Seven leads leave a connector box through a 160 x 44 mm opening in its 1.5 mm sheet cover, and this part keeps the sheet's edge off them. From the opening's centre, an upper row lies 14 mm up: 6 mm leads at -60, -30 and 0 mm, and a 4 mm lead at +30 mm. A lower row lies 16 mm down: 6 mm leads at -40, 14 and 62 mm. The leads arrive with their plugs already fitted, up to 12 mm thick and 41 mm wide, and these must pass through. Cover screws with 5.7 mm heads sit 89 mm to either side of the centre. The box is indoors and doesn't move. We need 40 a year.

Plugs twice as thick as their leads have to pass, so the part must stretch: a flat sheet of 3 mm NBR, laser-cut and glued over the opening. At 170 x 54 mm it overlaps the sheet by 5 mm all round, which covers the cut edge and gives the glue a border. It ends at 85 mm, just inside the screw heads.

Separate holes would have to stretch all round to pass a 41 mm plug. Each row gets one long slit instead, 106 mm for the upper and 126 mm for the lower, so a plug goes through lengthwise and only the slit's width opens. The slits are 6 mm wide, so the thick leads just fill them and the rubber closes back on them. The single 4 mm lead stays a little loose, which does no harm in a box that stands still.

CAD program (CadQuery, mm):

```python
"""Box gland. Covers the slot's edges and holds the leads; its slits stretch to pass the plugs."""

import cadquery as cq

CONTROLLER_POWER = [(x, 10) for x in (-60, -30, 0)]
STAGE_POWER = [(x, -10) for x, _ in CONTROLLER_POWER]
CONTROLLER_SIGNAL = [(x, -28) for x in (-40, 14, 62)]  # the lower row has the same x
STAGE_SIGNAL = [(x, -40) for x, _ in CONTROLLER_SIGNAL]
LANE = 6
BOX_SLOT = (0, -24, 160, 44)
GLAND, GLAND_SLITS = (170, 54, 3), [(-15, STAGE_POWER[0][1], 106), (11, STAGE_SIGNAL[0][1], 126)]  # x, z, length; every z here counts from 24 above the opening's centre

gland = cq.Workplane("XY").box(*GLAND, centered=(True, True, False)).edges("|Z").fillet(4)
for x, z, length in GLAND_SLITS:
    slit = cq.Workplane("XY").center(x, z - BOX_SLOT[1]).slot2D(length, LANE).extrude(GLAND[2])
    gland = gland.cut(slit)

result = gland
```
